Tracking markers on a surgical tool must turn about the burr's axis, by hand. This part is their bearing. Datum: the burr's axis and the body's front face B.

- Journal 19.97 mm across, running forward from B.
- A removable guard's skirt, 22.4 mm across, reaches back to 15.4 mm ahead of B; the guard's body starts 20.4 mm ahead. A wave spring (20.2 × 23.2 mm, 0.8 mm when fitted, 50 N) goes behind the skirt and must stay in this part.
- A titanium marker frame, 10 mm wide, is welded on 12.5 mm above the axis and needs locating.
- A sprung 2 mm ball (at least 4.5 N) in B, 11.25 mm below the axis, should hold settings every 30 degrees over 180. The markers' weight turns it with up to 20 N mm.
- A track in B, of 11.15 mm radius, 1.6 mm wide and 1.4 mm deep, runs 97.5 degrees to each side of the top, measured to the centres of its round ends, to end the travel.
- Steam cleaned; 600 a year.

The frame is titanium and is welded on, so the collar is titanium grade 2 as well. It is milled, because the pad, stop and tenon are not round.

It is 20 mm long and bored to 20 mm. The front opens to 22.6 mm for the guard's skirt. Behind that, a 23.4 mm groove traps the spring, which then presses the rear face flat on B and stops the collar from rocking. The wall over the groove is the thinnest, at 0.8 mm.

Seven 120 degree dimples in the rear face meet the ball. At 4.5 N they hold 4.5 × tan 30° × 11.25 = 29 N mm before any friction, more than the markers' 20.

A curved lug on the same face, 1.4 mm wide and 1.2 mm high, runs in the track. Its round ends are centred 8 degrees to each side, which gives 90 degrees of travel each way.

On top, a flat pad 10 mm wide carries a tenon 1 mm high that places the frame for welding.

The part in FreeCAD (millimetres):

```python
"""Array collar. Its origin lies on the burr's axis in its front face, 20 mm ahead of B; X runs rearward to B, and Z up."""

import math
import FreeCAD as App
import Part
from FreeCAD import Vector

COLLAR_FRONT = -20
SWIVEL = 90
RUN = 0.03
EDGE = 0.3  # lead-in chamfer
JOURNAL = 20
COLLAR_D = 25
CONE_OUTSIDE = dict(skirt=(5, 22.4))  # the skirt lies under the collar
PAD_Z, STEM_WIDTH = 12.5, 10
COLLAR_INSIDE = dict(socket=(3.8, CONE_OUTSIDE["skirt"][1] + 0.2), spring_groove=(1.6, 23.4), bore=(14.6, JOURNAL))
TENON_X = -8
TENON_SIZE = (12, 4.5, 1)
DETENT_R, DETENT_STEP, DIMPLE_D, DIMPLE_ANGLE = 11.25, 30, 1.5, 120
STOP_R = 11.15
STOP_WIDTH = 1.4
STOP_HEIGHT = 1.2
STOP_ARC = 8


def length_of(steps):
    return sum(step[0] for step in steps.values())


def hole(steps, far):
    """A stepped hole along X from its mouth at the origin to a flat floor; far is the chamfer at its end."""
    points = [Vector(0, 0, 0)]
    x = 0
    for length, diameter in steps.values():
        r = diameter / 2
        points += [Vector(x, r, 0), Vector(x + length, r, 0)]
        x += length
    points[-1:] = [Vector(x - far, r, 0), Vector(x, r + far, 0), Vector(x, 0, 0)]
    profile = Part.Face(Part.makePolygon(points + [points[0]]))
    return profile.revolve(Vector(0, 0, 0), Vector(1, 0, 0), 360)


def arc_slot(x, half_angle, width):
    """The outline of the stop's curved lug: an arc with round ends, centred on the top."""
    a = math.radians(half_angle)
    inner, outer = STOP_R - width / 2, STOP_R + width / 2

    def at(r, angle, beyond=0.0):
        return Vector(x, r * math.sin(angle) + beyond * math.cos(angle), r * math.cos(angle) - beyond * math.sin(angle))

    edges = [
        Part.Arc(at(outer, -a), at(outer, 0), at(outer, a)).toShape(),
        Part.Arc(at(outer, a), at(STOP_R, a, width / 2), at(inner, a)).toShape(),
        Part.Arc(at(inner, a), at(inner, 0), at(inner, -a)).toShape(),
        Part.Arc(at(inner, -a), at(STOP_R, -a, -width / 2), at(outer, -a)).toShape(),
    ]
    return Part.Face(Part.Wire(edges))


COLLAR_LENGTH = length_of(COLLAR_INSIDE)
DIMPLE_DEPTH = DIMPLE_D / 2 / math.tan(math.radians(DIMPLE_ANGLE / 2))
DIMPLES = [(DETENT_R * math.sin(math.radians(a)), -DETENT_R * math.cos(math.radians(a))) for a in range(-SWIVEL, SWIVEL + 1, DETENT_STEP)]


def collar_outline():
    """A ring that rises to a flat pad for the frame."""
    r, half = COLLAR_D / 2, STEM_WIDTH / 2
    angle = math.atan2(PAD_Z, half) - math.acos(r / math.hypot(half, PAD_Z))
    y, z = r * math.cos(angle), r * math.sin(angle)
    touch, pad = Vector(0, y, z), Vector(0, half, PAD_Z)
    far_pad, far_touch = Vector(0, -half, PAD_Z), Vector(0, -y, z)
    edges = [
        Part.LineSegment(touch, pad).toShape(),
        Part.LineSegment(pad, far_pad).toShape(),
        Part.LineSegment(far_pad, far_touch).toShape(),
        Part.Arc(far_touch, Vector(0, 0, -r), touch).toShape(),
    ]
    return Part.Face(Part.Wire(edges))


def tenon_outline(x, play=0.0):
    length, width = TENON_SIZE[0] + play, TENON_SIZE[1] + play
    r = width / 2
    front, rear = x - length / 2 + r, x + length / 2 - r
    a, b = Vector(front, -r, PAD_Z), Vector(rear, -r, PAD_Z)
    c, d = Vector(rear, r, PAD_Z), Vector(front, r, PAD_Z)
    edges = [
        Part.LineSegment(a, b).toShape(),
        Part.Arc(b, Vector(rear + r, 0, PAD_Z), c).toShape(),
        Part.LineSegment(c, d).toShape(),
        Part.Arc(d, Vector(front - r, 0, PAD_Z), a).toShape(),
    ]
    return Part.Face(Part.Wire(edges))


collar = collar_outline().extrude(Vector(COLLAR_LENGTH, 0, 0))
tenon = tenon_outline(TENON_X - COLLAR_FRONT, -RUN).extrude(Vector(0, 0, TENON_SIZE[2]))
stop = arc_slot(COLLAR_LENGTH, STOP_ARC, STOP_WIDTH).extrude(Vector(STOP_HEIGHT, 0, 0))
collar = collar.multiFuse([tenon, stop]).removeSplitter()
collar = collar.cut(hole(COLLAR_INSIDE, EDGE))
for y, z in DIMPLES:
    collar = collar.cut(Part.makeCone(DIMPLE_D / 2, 0, DIMPLE_DEPTH, Vector(COLLAR_LENGTH, y, z), Vector(-1, 0, 0)))

result = collar
Part.show(result)
```
